In a walking robot's hip, this part links the turning plate above to the cross on which the leg rolls and pitches. Datum: the cross's centre; x sideways (pitch axis), y back (roll axis), z up.

- Plate: underside at z = 39; four M5 screws from below at x = ±9, y = ±15.
- Roll pivots, front and rear: needle cups 15 × 21 × 12, from 24 to 36 mm off centre. The cross needs all room within y = ±23.
- Beyond 36.5 mm, a 24 mm cap closes the front, its flange at y = -39. A 24 mm encoder goes in from the rear.
- Two push rods: ball ends at y = 54, z = -18.5, inner faces at x = ±28, each held by an M8 screw from outside; 1.8 kN each, 130 N m of pitch together.
- The thigh's ears, 19 mm in radius, lie from 23 to 39 mm on both sides. They must clear it through 24° of roll.
- 80 a year.

Bearings, rods and plate all pull on one small piece, so I mill it from solid 7075, from all six sides, and bore the bearing seats.

It is an arch with an ear at each end. The thigh's ears decide the bridge. With its underside at z = 28 and a width of 32 mm, they just pass at 24° of roll, with less than 0.1 mm to spare, and touch beyond. That leaves 11 mm of height, with the M5 heads sunk 5.5 mm deep.

The front ear is 43 mm across, for an 11 mm wall round the needle cup. The rear ear grows into a tail 42 mm wide that reaches to y = 64. Bosses on its flanks bring the M8 threads out to the rods' ball ends, and 2.5 mm of metal remains between thread and encoder bore.

The pitch moment pulls each M5 screw of a pair with 130 / 0.030 / 2 = 2.2 kN. Roll asks more: when one rod pushes and the other pulls, they tilt the yoke sideways with up to 1.8 × 76 = 137 N m, and the screws are only 18 mm apart in x. That pulls each screw on one side with 137 / 0.018 / 2 = 3.8 kN. The preload of an M5 screw of class 8.8, about 7 kN, covers either.

CAD program (FreeCAD, mm):

```python
"""Hip yoke. The roll bearings sit in its ears; the hip actuators are bolted to its tail."""

import math
import FreeCAD as App
import Part
from FreeCAD import Vector


def corners(u, v, about=(0, 0)):
    """Places of a rectangular bolt pattern."""
    return [(about[0] + a * u, about[1] + b * v) for a in (1, -1) for b in (1, -1)]


LEAD_IN = 0.5
CLEAR = 5.5  # ISO 273 clearance holes
HEAD = 8.5  # ISO 4762 heads
BALL_W = 20
EAR_IN = 23
EAR_OUT = 39
PIVOT = dict(bearing=(15, 21, 12), lip=24, top=36.5, recess=24)  # HK1512 drawn cups, 9.4 kN static
BEARING_SEAT = PIVOT["bearing"][1] - 0.035  # R6
PLATE_Z = (39, 48)
YOKE_D, YOKE_NECK, YOKE_BRIDGE, YOKE_SCREWS = 43, 32, 28, corners(9, 15)  # the thigh's ears meet the bridge just past the range of roll
HIP_LEVER, HIP_ROD_X, YOKE_TAIL, ROD_BOSS_D = (54, -18.5), 38, 21, 17  # (y, z) of the hip actuators' upper eyes
X, Y = Vector(1, 0, 0), Vector(0, 1, 0)


def outline(places, x):
    """A polygon of (y, z) at x; a third number rounds that corner."""
    spots = [Vector(x, p[0], p[1]) for p in places]
    path = []
    for k, p in enumerate(places):
        spot = spots[k]
        if len(p) < 3:
            path.append([spot])
            continue
        r = p[2]
        a = (spots[k - 1] - spot).normalize()
        b = (spots[(k + 1) % len(spots)] - spot).normalize()
        half_angle = a.getAngle(b) / 2
        start = spot + a * (r / math.tan(half_angle))
        end = spot + b * (r / math.tan(half_angle))
        middle = spot + (a + b).normalize() * (r / math.sin(half_angle) - r)
        path.append([start, middle, end])
    edges = []
    for k, corner in enumerate(path):
        edges.append(Part.LineSegment(path[k - 1][-1], corner[0]).toShape())
        if len(corner) == 3:
            edges.append(Part.Arc(*corner).toShape())
    return Part.Face(Part.Wire(edges))


def blended(r):
    """The ear's disc and neck with their inside corners rounded."""
    disc, neck = YOKE_D / 2, YOKE_NECK / 2
    u = neck + r
    v = math.sqrt((disc + r) ** 2 - u ** 2)
    angle = math.atan2(v, u)

    def at(x, z):
        return Vector(x, -EAR_OUT, z)

    touch = disc * math.cos(angle), disc * math.sin(angle)
    middle = u - r * math.cos(angle / 2), v - r * math.sin(angle / 2)
    edges = [
        Part.LineSegment(at(neck, v), at(neck, PLATE_Z[0])),
        Part.LineSegment(at(neck, PLATE_Z[0]), at(-neck, PLATE_Z[0])),
        Part.LineSegment(at(-neck, PLATE_Z[0]), at(-neck, v)),
        Part.Arc(at(-neck, v), at(-middle[0], middle[1]), at(-touch[0], touch[1])),
        Part.Arc(at(-touch[0], touch[1]), at(0, -disc), at(*touch)),
        Part.Arc(at(*touch), at(*middle), at(neck, v)),
    ]
    return Part.Face(Part.Wire([e.toShape() for e in edges]))


def seat(d, mouth, floor):
    """A bore that fits, with its lead-in."""
    way = math.copysign(1, floor - mouth)
    inside = mouth + way * LEAD_IN
    return [
        Part.makeCone(d / 2 + LEAD_IN, d / 2, LEAD_IN, Vector(0, mouth, 0), Y * way),
        Part.makeCylinder(d / 2, abs(floor - inside), Vector(0, inside, 0), Y * way),
    ]


def bearing_seat(side, mouth=EAR_OUT):
    """The seat in an ear; its lip touches the outer ring only. A recess takes the encoder or the cap."""
    outside, lip, top = PIVOT["bearing"][1], PIVOT["lip"], PIVOT["top"]
    return [
        *seat(PIVOT["recess"], side * mouth, side * top),
        *seat(BEARING_SEAT, side * top, side * lip),
        Part.makeCylinder((outside - 4) / 2, lip - EAR_IN, Vector(0, side * lip, 0), Y * -side),
    ]


top, (y, z), half = PLATE_Z[0], HIP_LEVER, HIP_ROD_X - BALL_W / 2

arch = outline([(-EAR_OUT, 0), (-EAR_IN, 0), (-EAR_IN, YOKE_BRIDGE, 4.5), (EAR_IN, YOKE_BRIDGE, 4.5),
                (EAR_IN, 0), (EAR_OUT, 0), (EAR_OUT, top), (-EAR_OUT, top)], -YOKE_NECK / 2).extrude(X * YOKE_NECK)
ear = blended(6.5).extrude(Y * (EAR_OUT - EAR_IN))
tail = outline([(EAR_IN, 15), (y + 10, 15, 6), (y + 10, z - 10, 9), (EAR_IN + 14, z - 10, 6), (EAR_IN, -17)],
               -YOKE_TAIL).extrude(X * 2 * YOKE_TAIL)
rod_boss = Part.makeCylinder(ROD_BOSS_D / 2, 2 * half, Vector(-half, y, z), X)
body = arch.multiFuse([ear, tail, rod_boss]).removeSplitter()

cuts = bearing_seat(-1) + bearing_seat(1, y + 10)
cuts.append(Part.makeCylinder(8 / 2, 2 * half, Vector(-half, y, z), X))
screw_seat = YOKE_BRIDGE + 5.5
for u, v in YOKE_SCREWS:
    cuts.append(Part.makeCylinder((HEAD + 1) / 2, screw_seat - 16, Vector(u, v, 16)))
    cuts.append(Part.makeCylinder(CLEAR / 2, top - screw_seat, Vector(u, v, screw_seat)))

result = body.cut(cuts).removeSplitter()
Part.show(result)
```
